Main body of the removable door of a wafer pod. Datum: centre of its outer face; x across, y up, depth into the pod; mm.
- Outline 365 x 307, corners 22. A soft gasket on its back, 5.3 inside the outline, meets a land at depth 24.5.
- Wafer edges reach depth 15.5 at x 0. A sprung cushion, with a spine 16 x 254 and fingers out to x ±41, holds them; it sits at depth 8 and pulls off for cleaning.
- Keys at x ±129 turn two cams by 90°: discs of radius 38 at depth 5.7 to 8.7, journals 28 across. Stop them at both ends.
- Each cam drives two bolts, 26 x 4, at depth 9 to 13, out through the top and bottom edges.
- Leaf springs, 64 x 16.1 x 1.5, stand 40.5 from each cam's axis, towards the middle.
- Port pins, 9 across, at (70, 105), (-70, -105).
- A fin in the pod's frame, 3 x 7 at (0, 139), reaches out to depth 15. It keeps out a door that is upside down.
- A cover closes each side.
- Load: 186 N outward, on four bolts.
- Gastight; dissipative; washed at 60 °C. 30,000 a year.

The wafers come within 15.5 mm of the outer face, so the door cannot be one flat box. The middle is a panel 3 mm thick, close to the face, and forms a recess for cushion and wafers. On either side a tray, open to the front, holds cam, bolts and spring. Together they make one unbroken skin inside the gasket, and every screw hole is blind.

Dissipative PC is moulded with the parting at the outer face. The four bolt windows need slides, two in all. The barbs of the cushion's five hooks are undercut too, and the steel round each hook leaves it no room to flex, so each needs a lifter in the recess's half of the mould.

Ribs with saddles guide the bolts. Hollow posts stop the cams after a quarter turn. The gasket's bead is pressed into a groove 3 mm wide. Cross ribs every 30 mm stiffen the panel and hold the cushion off it for washing. Five hooks with 0.25 mm barbs keep the cushion; their uneven spacing lets it on one way up. A blind hole and a blind slot take the port's pins without forcing them.

The part in build123d (millimetres):

```python
"""Door chassis."""

import math
from functools import cache
from build123d import *

CUT, KEEP = Mode.SUBTRACT, Mode.INTERSECT
DRAFT = 1
DOOR_W = 365
DOOR_H = 307
DOOR_R = 22
KEY_X = 129
KEY_TURN = 90
REGISTER, REGISTER_D, REGISTER_DEPTH = (70, 105), 9.5, 12
PILOT_D = 2.9
HEAD_ROOM = 10
BOSS_D = 9
RIB_T = 2.4
DOOR_KEY_Y = 139  # a fin in the frame keeps out a door that is upside down
DOOR_T, PANEL, COVER_T, PLAY = 22, 3, 2.5, 0.2
TRAY = DOOR_T - PANEL
GASKET_INSET, GASKET_GROOVE = 5.3, 3
RECESS_X, RECESS_Y, LOBE_X, LOBE_Y = 52, 132, 93, 80
COVER_SCREWS, COVER_SEAT = [(165, 120), (165, -120), (70, 55), (20, 142.7), (20, -142.7), (KEY_X + 25, 55), (KEY_X - 25, -55)], 5.5
CAM_R = 38
JOURNAL_R = 14
STOP_R, STOP_D, STOP_CORE = 26, 7, 3.2
ARM_W = 26
ARM_Z = 9
ARM_T = 4
SADDLES = (-120, -55, 55, 120)
LEAF_X = CAM_R + 2.5
LEAF_L = 64
LEAF_T = 1.5
CUSHION_Z, SPINE_T, RECESS_RIBS = PANEL + 5, 3, range(-120, 121, 30)
HOOKS, HOOK_W = (-110, -50, 10, 50, 100), 5  # unevenly spaced, so that the cushion fits one way up
HOOK = [(x, CUSHION_Z + SPINE_T + z) for x, z in [(0.3, 0), (0.55, 0.25), (0.54, 0.8), (-0.6, 2.6), (-2.7, 2.6)]]  # from under its barb, over the top


def door_edge(depth):
    """The door's drafted edge: its stand-off from the outline at that depth."""
    return -0.8 * depth / DOOR_T


def outline(points, plane=Plane.XY):
    """A sketch through the points; a third number rounds that corner."""
    clockwise = sum(a[0] * b[1] - a[1] * b[0] for a, b in zip(points, points[1:] + points[:1])) < 0
    with BuildSketch(plane) as sketch:
        Polygon(*[p[:2] for p in (points[::-1] if clockwise else points)], align=None)
        for p in points:
            if len(p) == 3:
                fillet(sketch.vertices().sort_by_distance((*p[:2], 0))[0], p[2])
    return sketch.sketch


def both_sides(half):
    """Closes the +X half of an outline by its mirror image."""
    return half + [(-p[0], *p[1:]) for p in reversed(half)]


def half_turn(points):
    """The points, and the same turned by 180 degrees."""
    return points + [(-p[0], -p[1], *p[2:]) for p in points]


def turned(profile):
    """A solid of revolution about Z from (radius, z) points."""
    with BuildPart() as part:
        revolve(outline(profile, Plane.XZ), Axis.Z)
    return part.part


def peg(d, root, end, draft=DRAFT):
    """A round boss or cored hole, d across at its root."""
    return turned([(0, root), (d / 2, root), (d / 2 - abs(end - root) * math.tan(math.radians(draft)), end), (0, end)])


def pilot(mouth, floor):
    """The cored hole for a thread-forming screw."""
    return peg(PILOT_D, mouth, floor, 0.5)


def drafted(plan, root, end, draft=DRAFT, blend=0):
    """A sketch drawn up or down from z = root, narrowing toward z = end, where blend rounds its edge."""
    with BuildPart() as part:
        extrude(plan, abs(end - root), taper=draft)
        if blend:
            fillet(part.edges().group_by(Axis.Z)[-1], blend)
    return Pos(Z=root) * (part.part if end > root else part.part.mirror(Plane.XY))


def pad(x, y, w, h, root, end, draft=DRAFT):
    """A drafted block or pocket about (x, y), w by h at its root."""
    return Pos(x, y) * drafted(outline(both_sides([(w / 2, -h / 2), (w / 2, h / 2)])), root, end, draft)


def slot(d, slack, way, root, end, draft=DRAFT):
    """A peg that is drawn out by slack along the way (x, y)."""
    with BuildSketch() as plan:
        if slack:
            SlotCenterToCenter(slack, d, rotation=math.degrees(math.atan2(way[1], way[0])))
        else:
            Circle(d / 2)
    return drafted(plan.sketch, root, end, draft)


def door_band(rows):
    """A solid through the door's outline, grown by each row's stand-off at its depth; a third number rounds that edge."""
    with BuildPart() as part:
        for depth, grow, *_ in rows:
            with BuildSketch(Plane.XY.offset(depth)):
                RectangleRounded(DOOR_W + 2 * grow, DOOR_H + 2 * grow, DOOR_R + grow)
        loft(ruled=True)
        for depth, _, radius in [row for row in rows if len(row) == 3]:
            fillet(part.edges().filter_by_position(Axis.Z, depth - 0.1, depth + 0.1), radius)
    return part.part


def gasket_loop(profile):
    """A section, (outward, depth), carried round the gasket's line."""
    x, y, r = DOOR_W / 2 - DOOR_R, DOOR_H / 2 - DOOR_R, DOOR_R - GASKET_INSET
    with BuildPart() as part:
        side = outline([(x + r + u, z) for u, z in profile], Plane.XZ.offset(-y))
        extrude(side, y, dir=(0, -1, 0))
        revolve(side, Axis((x, y, 0), (0, 0, 1)), 90)
        extrude(outline([(y + r + u, z) for u, z in profile], Plane.YZ), x)
        mirror(about=Plane.XZ)
        mirror(about=Plane.YZ)
    return part.part


def recess_plan(grow):
    """The door's middle panel: the cushion's recess, with a lobe at each registration pin."""
    x, y, g = RECESS_X + grow, RECESS_Y + grow, grow
    return outline(half_turn([(x, -y, 6 + g), (x, LOBE_Y - g, 10 - g), (LOBE_X + g, LOBE_Y - g, 6 + g), (LOBE_X + g, y, 6 + g)]))


def bolt_window():
    """Gasket and cushion push its rear wall onto the bolt, so its play lies in front."""
    return Plane.XZ * pad(0, ARM_Z + ARM_T / 2 - 0.15, ARM_W + 0.8, ARM_T + 0.5, DOOR_H / 2, DOOR_H / 2 - 4)


@cache
def make_door_chassis():
    """A tray with two latch bays; its floor is unbroken inside the gasket."""
    ledge = TRAY - 2.5
    with BuildPart() as fittings:
        # One latch bay: ribs with the arms' saddles and a drain, the cam's bearing and stops, seats for its spring, bosses for the cover
        for y in SADDLES:
            add(pad((RECESS_X + 181) / 2, y, 181 - RECESS_X, RIB_T, TRAY, COVER_T))
            add([pad(KEY_X, y, ARM_W + 0.8, 6, COVER_T, ARM_Z + ARM_T + PLAY), pad(178, y, 10, 6, COVER_T, ARM_Z)], mode=CUT)
        with Locations((KEY_X, 0)):
            add(peg(2 * JOURNAL_R + 5, TRAY, TRAY - 5))
            add(peg(2 * (JOURNAL_R + PLAY), TRAY - 5, TRAY), mode=CUT)
            stop = KEY_TURN / 2 + 2 * math.degrees(math.asin((STOP_D - 0.1) / 2 / STOP_R))
            for s in (1, -1):
                with PolarLocations(STOP_R, 2, s * stop):
                    add(peg(STOP_D, TRAY, TRAY - 5, 0.6))
                    add(peg(STOP_CORE, TRAY - 5, TRAY), mode=CUT)
        for s in (1, -1):
            add(pad(KEY_X - LEAF_X, s * LEAF_L / 2, 6, 6, TRAY, TRAY - 8))
        add(pad(KEY_X - LEAF_X + 0.1, 0, LEAF_T + 0.4, LEAF_L + 0.8, TRAY - 8, TRAY, 0.6), mode=CUT)
        with Locations(*COVER_SCREWS):
            add(peg(BOSS_D - 1, TRAY, COVER_T))
            add(peg(HEAD_ROOM + 4, COVER_T, COVER_SEAT), mode=CUT)
            add(pilot(COVER_SEAT, TRAY), mode=CUT)
        add(pad(0, 142, RIB_T, 18, TRAY, COVER_T))
    with BuildPart() as recess:
        # Cross ribs stiffen the middle panel, and hold the cushion off it for washing
        add(drafted(recess_plan(0.3), DOOR_T, PANEL, blend=1.5))
        add([pad(0, y, 2 * LOBE_X + 9, 1.8, PANEL - 1, CUSHION_Z) for y in RECESS_RIBS], mode=CUT)
    with BuildPart() as hook:
        extrude(outline([(-2.8, PANEL), (0.37, PANEL), *HOOK], Plane.XZ), HOOK_W, both=True)
        add(pad(0, 0, 10, HOOK_W + 0.1, PANEL, TRAY, 0.6), mode=KEEP)
    with BuildPart() as part:
        add(door_band([(0, 0), (DOOR_T - 2, door_edge(DOOR_T - 2)), (DOOR_T, door_edge(DOOR_T) - 1)]))
        add([door_band([(0, -PANEL), (ledge, -PANEL - 0.6)]), door_band([(ledge, -9.2), (TRAY, -9.4, 1)])], mode=CUT)
        half = GASKET_GROOVE / 2
        add(gasket_loop([(-half, TRAY), (half, TRAY), (half, DOOR_T), (-half, DOOR_T)]), mode=CUT)
        with PolarLocations(0, 2):
            add(fittings.part)
        add(drafted(recess_plan(PANEL + 0.3), TRAY, 0))
        # A pocket above the recess takes the frame's fin
        add(pad(0, DOOR_KEY_Y + 1, 11.5, 13, TRAY, COVER_T))
        add([recess.part, pad(0, DOOR_KEY_Y - 2, 7, 14.5, DOOR_T, COVER_T + PANEL)], mode=CUT)
        add([Pos(0, y) * hook.part for y in HOOKS])
        # Blind hole and slot, with lead-ins, for the port door's registration pins (SEMI E62)
        for s, slack in ((1, 0), (-1, 3)):
            with Locations((s * REGISTER[0], s * REGISTER[1])):
                add(slot(REGISTER_D + 5, slack, REGISTER, PANEL, PANEL + REGISTER_DEPTH, 0.6))
                add([slot(REGISTER_D, slack, REGISTER, 0, REGISTER_DEPTH, 0.6), slot(REGISTER_D + 1.6, slack, REGISTER, 0, 1, 45)], mode=CUT)
        add([Pos(x, 0) * Rot(Z=a) * bolt_window() for x in (KEY_X, -KEY_X) for a in (0, 180)], mode=CUT)
    return part.part


result = make_door_chassis()
```
